This deck lies on pillars, holds 2.5 kg of circuit boards 16 mm in front of their ends, screens them from a power stage behind, and shuts their mains end off from a wiring bay below. From the lowest of its M4 pillars (across/up, mm), the others stand at −115/55, 117/72, ±115/159 and ±115/366; boards fix at −153, 31, 119/10; −109, −9, 119/120; −153, −9, 119/206; −79/−8; −27, 119/232, 376; −137, −53/232, 282, 302, 376; and −205, −155/229, 313. A 60 mm fan (screws on 50) sits at −180/353, ribbons pass at −61 and 85/−21 through 38 × 12 mm, and twelve mains wires go down 31 mm in front of the pillars' ends, from −57 to 119 at pitch 16. An earth lead of 10 mm² is screwed on from below with an M5 lug, at 95 across and 53 mm in front of the pillars' ends. A switch beside the lower left corner must come out forwards, eight cable ties need anchors, and 50,000 are built a year in a dry sealed box.

A plain 2 mm sheet of 5052 screens and carries at once, and the folds it needs anyway make it stiff. The foot turns forward 83 mm into a shelf, with twelve grommet holes for the mains wires. Cheeks 44 mm high stand at its ends. The left one reaches only 25 mm forward, against 67 on the right, so that the switch can come out past it. A lip at the top, 12 mm deep, folds back.

A wing on the left takes the fan, and a narrower ledge below it carries signal wires. Board fixings are 7.1 mm holes for pressed-in standoffs. The eight tie anchors are lanced out of the sheet, 24 mm long and 4 mm high, so they add no pieces.

Lances, holes and outline are made in the press. Then the cheeks are folded, while the sheet behind them still lies flat, next the shelf, with a punch that fits between them, and last the lip. Inside a dry box the aluminium stays bare, so that the earth lead's lug lies on metal. A 6.4 mm hole in the shelf takes a pressed-in M5 nut for it; the screws into the pillars only add to that earth.

CAD program (CadQuery, mm):

```python
"""Board carrier.

x runs across, y up and z forward from the pillars' ends; the lowest pillar stands at (45, 282).
SHELF_GROMMETS, SHELF_LUG and the names that end in _X count x forward from the back of the box instead; there the pillars end at 72.
"""

import math
import cadquery as cq


def row(middle, pitch, count):
    return [middle + pitch * (k - (count - 1) / 2) for k in range(count)]


def grid(across, up):
    return [(a, b) for b in up for a in across]


def grown(span, by):
    return span[0] - by, span[1] + by, span[2] - by, span[3] + by


def corners(span, inset):
    inner = grown(span, -inset)
    return grid(inner[:2], inner[2:])


def around(spots, pattern):
    return [(a + da, b + db) for a, b in spots for da, db in pattern]


def moved(spot, by):
    """The spot that lies at an offset from another, and turns with it."""
    turn = sum(spot[2:])
    c, s = math.cos(math.radians(turn)), math.sin(math.radians(turn))
    return spot[0] + c * by[0] - s * by[1], spot[1] + s * by[0] + c * by[1], turn + sum(by[2:])


def swung(spots, turn):
    return [(*spot, turn) for spot in spots]


CLEAR = {3: 3.4, 4: 4.5, 5: 5.5, 6: 6.6, 8: 9, 10: 11}
CLINCH_HOLE = {4: 5.4, 5: 6.4}
STANDOFF_D = 7.1
INNER_FAN = (60, 50, 57, 31)
SINK = (-92, 182, 258, 668)
SINK_Y = (SINK[0] + SINK[1]) / 2
GASKET_STOP = (4.1, 8, 2)
SEAT_X = -GASKET_STOP[2]
HEAVY_BOARD_T = 2
TERMINAL_H = 10
SMALL_LUG = (10, 1.5, 6.8, 20)
LUG_AXIS = SMALL_LUG[2] / 2
LANCE = (24, 5, 4)  # a tie bridge that is lanced out of the carrier
CHANNEL_Z = 501
CARRIER_LANCES = {"signals": [*swung(grid([-131], (312, 392, 462)), 90), (-70, CHANNEL_Z)], "link feed": [(-145, 462, 90)],
                  "battery feed": swung([(-158, 472), (-101, 545), (-72, 622)], 90)}
RIBBON_SLOT = (-19, 19, -6, 6)
RIBBON_SLOT_R = 3
RIBBON_SLOT_Z = 261
BATTERY_RIBBON = (130, 274)
COM_RIBBON = (-16, 209)
RIBBON_SLOTS = grid((BATTERY_RIBBON[0], COM_RIBBON[0]), [RIBBON_SLOT_Z])
SHORT_PILLAR = 12
TALL_PILLAR = 60
LOWER_X = SEAT_X + SHORT_PILLAR + HEAVY_BOARD_T  # face of the two power boards
TALL_PILLARS = [(SINK_Y, 282), (-70, 337), (162, 354), *grid((-70, 160), (441, 648))]
CARRIER_X = LOWER_X + TALL_PILLAR
CARRIER_T = 2
CARRIER_LIP = 12
CARRIER_STANDOFF = 16
CARRIER, CARRIER_WING, CARRIER_LEDGE, INNER_FAN_AT = (-122, 178, 246, 672), (-168, -110, 442, 667), (-141, -110, 294, 410), (-135, 635)
SHELF_DEPTH, CHEEK_START, CHEEK_ENDS, CHEEK_H = 83, 7, (25, 67), 44  # its foot turns forward and up at both ends, and shuts the mains off from the wiring bay
SHELF_Y = (CARRIER[0] + 17, CARRIER[1] - 3 * CARRIER_T)  # in front of the left cheek the DC switch has room to come out
SHELF_GROMMET, SHELF_LUG = (9.5, 7), (125, 140)  # hole and bore; place of its earth lug, forward from the back of the box and across
INNER_FAN_SCREWS = around([INNER_FAN_AT], grid(row(0, INNER_FAN[1], 2), row(0, INNER_FAN[1], 2)))
UPPER_X = CARRIER_X + CARRIER_STANDOFF
CONTROL_BOARD = (10, 172, 506, 666)
LINK_SUPPLY_BOARD = (-100, 0, 506, 572)
SUPPLY_BOARD = (-100, 0, 576, 666)
MAINS_SUPPLY_AT = (-102, 503, 90)  # a second board like the link's stands on end, by its first corner
AC_STANDOFFS = grid((-108, 76, 164), [292]) + grid((-64, 36, 164), [402]) + grid((-108, 36, 164), [488]) + [(-34, 274)]
LINK_SUPPLY_STANDOFFS, SUPPLY_STANDOFFS, CONTROL_STANDOFFS = corners(LINK_SUPPLY_BOARD, 8), corners(SUPPLY_BOARD, 8), corners(CONTROL_BOARD, 8)
MAINS_SUPPLY_ORIGIN = moved(MAINS_SUPPLY_AT, (-LINK_SUPPLY_BOARD[0], -LINK_SUPPLY_BOARD[2]))
LIGHT_STANDOFFS = LINK_SUPPLY_STANDOFFS + [moved(MAINS_SUPPLY_ORIGIN, spot)[:2] for spot in LINK_SUPPLY_STANDOFFS] + SUPPLY_STANDOFFS + CONTROL_STANDOFFS
CARRIER_STANDOFFS = AC_STANDOFFS + LIGHT_STANDOFFS
AC_X = UPPER_X + HEAVY_BOARD_T
PORT_TERMINALS = grid(row(76, 16, 12), [274])
SHELF_GROMMETS = [(AC_X + TERMINAL_H + LUG_AXIS, y) for y, _ in PORT_TERMINALS]


def panel(span, radius):
    """A piece of carrier sheet with rounded corners."""
    left, right, bottom, top = span
    return (
        cq.Workplane("XY")
        .center((left + right) / 2, (bottom + top) / 2)
        .rect(right - left, top - bottom)
        .extrude(CARRIER_T)
        .edges("|Z")
        .fillet(radius)
    )


def lances(sheet, places, thickness):
    """Tie bridges, cut along both sides and pushed up out of a sheet; each place lies on its face."""
    length, width, height = LANCE

    def hump(drop):
        half = (length + (thickness - 2 * drop) * math.tan(math.pi / 8)) / 2
        return (
            cq.Workplane("XZ")
            .polyline([(-half, 0), (half, 0), (half - height, height), (height - half, height)])
            .close()
            .extrude(width / 2, both=True)
            .translate((0, 0, thickness - drop))
        )

    def placed(body, place):
        return body.rotate((0, 0, 0), (0, 0, 1), sum(place[2:])).translate((place[0], place[1], 0))

    outside, inside = hump(0), hump(thickness)
    for place in places:
        sheet = sheet.union(placed(outside, place))
    for place in places:
        sheet = sheet.cut(placed(inside, place))
    return sheet


def carrier_sheet():
    left, right, bottom, top = CARRIER
    t, bend = CARRIER_T, 2 * CARRIER_T  # outside radius of the bends
    cheek_top = bottom + CHEEK_H
    carrier = (
        cq.Workplane("YZ", origin=(left, 0, 0))
        .moveTo(bottom, SHELF_DEPTH)
        .lineTo(bottom, bend)
        .tangentArcPoint((bottom + bend, 0), relative=False)
        .lineTo(top - bend, 0)
        .tangentArcPoint((top - t, t - bend), relative=False)
        .lineTo(top - t, t - CARRIER_LIP)
        .lineTo(top, t - CARRIER_LIP)
        .lineTo(top, t - bend)
        .tangentArcPoint((top - bend, t), relative=False)
        .lineTo(bottom + bend, t)
        .tangentArcPoint((bottom + t, bend), relative=False)
        .lineTo(bottom + t, SHELF_DEPTH)
        .close()
        .extrude(right - left)
    )

    shelf = cq.Workplane("XZ", origin=(0, bottom, 0))
    start = CHEEK_START - t
    for root, edge in zip(SHELF_Y, (left, right)):
        carrier = carrier.cut(
            shelf.center((root + edge) / 2, (start + SHELF_DEPTH) / 2)
            .rect(abs(edge - root), SHELF_DEPTH - start)
            .extrude(-t)
        )
    carrier = carrier.cut(
        shelf.pushPoints([(y, x - CARRIER_X) for x, y in SHELF_GROMMETS]).circle(SHELF_GROMMET[0] / 2).extrude(-t)
    )
    carrier = carrier.cut(
        shelf.pushPoints([(SHELF_LUG[1], SHELF_LUG[0] - CARRIER_X)]).circle(CLINCH_HOLE[5] / 2).extrude(-t)
    )

    for root, edge, side, depth in zip(SHELF_Y, (left, right), (-1, 1), CHEEK_ENDS):
        cheek = (
            cq.Workplane("XY", origin=(0, 0, CHEEK_START))
            .moveTo(root, bottom)
            .lineTo(edge - side * bend, bottom)
            .tangentArcPoint((edge, bottom + bend), relative=False)
            .lineTo(edge, cheek_top)
            .lineTo(edge - side * t, cheek_top)
            .lineTo(edge - side * t, bottom + bend)
            .tangentArcPoint((edge - side * bend, bottom + t), relative=False)
            .lineTo(root, bottom + t)
            .close()
            .extrude(depth - CHEEK_START)
        )
        carrier = carrier.union(cheek)

    carrier = carrier.union(panel(CARRIER_WING, 4)).union(panel(CARRIER_LEDGE, 4))

    for spots, d in (
        (CARRIER_STANDOFFS, STANDOFF_D),
        (TALL_PILLARS, CLEAR[4]),
        (INNER_FAN_SCREWS, CLINCH_HOLE[4]),
        ([INNER_FAN_AT], INNER_FAN[2]),
    ):
        carrier = carrier.cut(cq.Workplane("XY").pushPoints(spots).circle(d / 2).extrude(t))
    for x, y in RIBBON_SLOTS:
        carrier = carrier.cut(panel(RIBBON_SLOT, RIBBON_SLOT_R).translate((x, y, 0)))
    return carrier


carrier = lances(carrier_sheet(), [spot for spots in CARRIER_LANCES.values() for spot in spots], CARRIER_T)

result = carrier
```
